Inside a desk voice box, this piece holds the battery and circuit board and slides out with them; 45,000 a year. Datum: the case's axis, y rearward from a bulkhead. The side walls there are 33.1 mm apart, with grooves from z = 1.4 to 3.1. The cell, 25 x 27 x 8 mm, lies flat above on 0.5 mm double-sided foam tape. The 1.2 mm board hangs below, top at z = -6.3, front edge at y = 1.3, with 2 mm holes at (13.2, 4.1) and (±7.2, 24.1). Its plugs at x = 11.8 and -8.5, y = 30 need finger room above, and its radio module, from x = -16 to 9.5 and y = 2.4 to 20.4, rises to z = -3.2. Two cover hooks have shanks at x = ±14.9 and barb tips at ±14.1, facing rearward at y = 24.3, z = 3.5 to 5.7. A 12 mm speaker magnet, centred at z = 7.5, is held at y = 30.9 against foam. A USB plug pushes the board forward with 60 N and pulls it back with 20 N.

One ABS moulding, parted through its deck, can carry the cell above and the board below. The deck is 1.5 mm thick, which leaves 0.1 mm above and below in the grooves. It stops at y = 26.5, short of the plugs. Only an 8 mm tongue runs on between them, to a small wall whose two ribs bear on the magnet.

Tray walls 3.5 mm high leave the cell 0.3 mm each side. They end in catches that overlap the barbs by 0.6 mm.

Below, an apron 29 mm wide fills the 1.3 mm between bulkhead and board, so the plug's push goes through the board's edge and spares the posts. Two posts have 1.36 mm pilots for 1.7 mm thread-forming screws. The third hole takes a 1.8 mm peg that locates the board. Webs and gussets stiffen the posts, which are 7.8 mm long.

CAD program (CadQuery, mm):

```python
"""Carrier. A tray for the cell, with posts for the board beneath it; it slides out with the cover.

Here y runs back from the case's front rim, which puts the bulkhead at y = 5.3.
"""

import math
import cadquery as cq

DEPTH = 44.5
DRAFT = 0.5  # degrees by which walls, ribs and posts narrow away from the deck
BULKHEAD = 1.2
RIB = 1
ROOT_R = 0.4
PLAY, LEAD_IN = 0.1, 0.3  # room on each side of a seated piece, and the chamfer that guides it in
LENS_T = 1.1
LENS_PROUD = 0.5
TOUCH_T, TAPE_T = 0.2, 0.5
LCD_T = 2
LCD_GAP = 0.8
LENS_Y = LENS_T - LENS_PROUD
LEDGE_Y = LENS_Y + TAPE_T
LCD_Y = LEDGE_Y + TOUCH_T
POCKET_Y = LCD_Y + LCD_T + LCD_GAP
BULKHEAD_Y = POCKET_Y + BULKHEAD
PILOT_D = 1.36
PILOT_DEPTH = 6
CLEAR_D = 2
COVER_T = 1.6
COVER_OUT_Y = DEPTH
COVER_Y = COVER_OUT_Y - COVER_T
SPEAKER_T = 4.5
GASKET_SQUEEZED = 2
MESH_T = 0.2
SPEAKER_Y = COVER_Y - MESH_T - GASKET_SQUEEZED
DECK_Z, DECK_T, DECK_W = 1.5, 1.5, 32.8
TRAY_WALL, TRAY_H, TRAY_PLAY = 1.2, 3.5, 0.3
CATCH_W, CATCH_L = 0.75, 2
PROP_W, PROP_H, PROP_RIB_X, PROP_FOOT_W = 7.2, 7, 3, 8  # holds the speaker on its gasket
CELL_W = 25
CELL_L = 27
CELL_GUARD = 2
POST_D, PEG_POST_D, PEG_D, GUSSET_L, GUSSET_H, WEB_H = 3.8, 3, 1.8, 9, 4.2, 5.8
APRON_W, KEEL_Y = 29, 24
DECK_TOP = DECK_Z + DECK_T
CELL_Y = BULKHEAD_Y + TRAY_WALL + TRAY_PLAY
DECK_END_Y = CELL_Y + CELL_L - CELL_GUARD
PROP_Y = CELL_Y + CELL_L + TRAY_PLAY
BOARD_T = 1.2
BOARD_Z = -7.5
BOARD_FRONT_Y = 6.6
FRONT_POST_X, FRONT_POST_Y, REAR_POST_X, REAR_POST_Y = 13.2, 9.4, 7.2, 29.4
BOARD_SCREWS = [(FRONT_POST_X, FRONT_POST_Y), (-REAR_POST_X, REAR_POST_Y)]
BOARD_PEG = (REAR_POST_X, REAR_POST_Y)


def drafted(d, length):
    """Both radii and the height of a round feature that narrows by the draft."""
    return d / 2, d / 2 - length * math.tan(math.radians(DRAFT)), length


def post(x, y, d, length):
    """A drafted post that hangs from the deck."""
    return cq.Solid.makeCone(*drafted(d, length), cq.Vector(x, y, DECK_Z), cq.Vector(0, 0, -1))


def symmetric(z, half):
    """A closed outline at height z, from the points of its right half."""
    points = half + [(-x, y) for x, y in reversed(half)]
    return cq.Workplane("XY", origin=(0, 0, z)).polyline(points).close()


tray_x = CELL_W / 2 + TRAY_PLAY + TRAY_WALL / 2
tray_in, tray_out = tray_x - TRAY_WALL / 2, tray_x + TRAY_WALL / 2
magnet_y = SPEAKER_Y - SPEAKER_T
post_h = DECK_Z - BOARD_Z - BOARD_T

# Deck, with a tongue under the speaker's prop; on both sides of this, the plugs of cell and speaker stand free for a finger
carrier = (
    symmetric(DECK_Z, [
        (DECK_W / 2, BULKHEAD_Y),
        (DECK_W / 2, DECK_END_Y),
        (PROP_FOOT_W / 2, DECK_END_Y),
        (PROP_FOOT_W / 2, magnet_y),
    ])
    .extrude(DECK_T)
    .edges("|Z and <Y")
    .chamfer(1)
    .edges("|Z")
    .filter(lambda edge: edge.Center().y > DECK_END_Y - PLAY)
    .fillet(ROOT_R)
)

# Tray walls, which end in the catches for the cover's hooks
tray = (
    symmetric(DECK_TOP, [
        (tray_out, BULKHEAD_Y),
        (tray_out, DECK_END_Y - CATCH_L),
        (tray_out + CATCH_W, DECK_END_Y - CATCH_L),
        (tray_out + CATCH_W, DECK_END_Y),
        (tray_in, DECK_END_Y),
        (tray_in, BULKHEAD_Y + TRAY_WALL),
    ])
    .extrude(TRAY_H, taper=DRAFT)
    .faces(">Z")
    .edges()
    .chamfer(LEAD_IN)
)
carrier = carrier.union(tray)

# Rear wall, whose ribs bear on the speaker's magnet
prop = symmetric(DECK_TOP, [
    (PROP_W / 2, PROP_Y),
    (PROP_W / 2, magnet_y),
    (PROP_RIB_X - TRAY_WALL / 2, magnet_y),
    (PROP_RIB_X - TRAY_WALL / 2, PROP_Y + TRAY_WALL),
]).extrude(PROP_H, taper=DRAFT)
carrier = carrier.union(prop)

# Two screw posts and a locating peg
for x, y in BOARD_SCREWS:
    carrier = carrier.union(post(x, y, POST_D, post_h))
peg = (
    cq.Workplane("XY", origin=(*BOARD_PEG, DECK_Z - post_h))
    .circle(PEG_D / 2)
    .extrude(-(BOARD_T + LEAD_IN))
    .faces("<Z")
    .edges()
    .chamfer(LEAD_IN)
)
carrier = (
    carrier.union(post(*BOARD_PEG, PEG_POST_D, post_h))
    .union(peg)
    .edges("%CIRCLE")
    .filter(lambda edge: abs(edge.Center().z - DECK_Z) < 0.01 and edge.radius() > ROOT_R + 0.01)
    .fillet(ROOT_R)
)

# Gussets on the rear posts take the pull of the USB plug, and two keels stiffen the tongue
gussets = (
    cq.Workplane("XY", origin=(0, REAR_POST_Y - GUSSET_L, DECK_Z))
    .rarray(2 * REAR_POST_X, 1, 2, 1)
    .rect(TRAY_WALL, GUSSET_L, centered=(True, False))
    .extrude(-GUSSET_H, taper=DRAFT)
)
keels = (
    cq.Workplane("XY", origin=(0, KEEL_Y, DECK_Z))
    .rarray(2 * PROP_RIB_X, 1, 2, 1)
    .rect(RIB, magnet_y - KEEL_Y, centered=(True, False))
    .extrude(-GUSSET_H, taper=DRAFT)
)
carrier = carrier.union(gussets).union(keels)

# An apron squares the board and carries the plug's push from its front edge to the bulkhead
apron = (
    cq.Workplane("XY", origin=(0, BULKHEAD_Y, DECK_Z))
    .rect(APRON_W, BOARD_FRONT_Y - BULKHEAD_Y, centered=(True, False))
    .extrude(-(DECK_Z - BOARD_Z + LEAD_IN), taper=DRAFT)
    .faces("<Z")
    .edges("|X")
    .chamfer(LEAD_IN)
)
carrier = carrier.union(apron)

# Webs tie the front post to the apron, and the rear posts to each other
front_web = (
    cq.Workplane("XY", origin=(FRONT_POST_X, BULKHEAD_Y + LEAD_IN, DECK_Z))
    .rect(TRAY_WALL, FRONT_POST_Y + GUSSET_L - BULKHEAD_Y, centered=(True, False))
    .extrude(-WEB_H, taper=DRAFT)
)
rear_web = (
    cq.Workplane("XY", origin=(0, REAR_POST_Y, DECK_Z))
    .rect(2 * REAR_POST_X, TRAY_WALL)
    .extrude(-WEB_H, taper=DRAFT)
)
carrier = carrier.union(front_web).union(rear_web)

# The screws enter from below, where y runs the other way
facing_down = cq.Plane(origin=(0, 0, BOARD_Z + BOARD_T), xDir=(1, 0, 0), normal=(0, 0, -1))
carrier = (
    carrier.copyWorkplane(cq.Workplane(facing_down))
    .pushPoints([(x, -y) for x, y in BOARD_SCREWS])
    .cskHole(PILOT_D, CLEAR_D, 90, depth=PILOT_DEPTH)
)

result = carrier
```
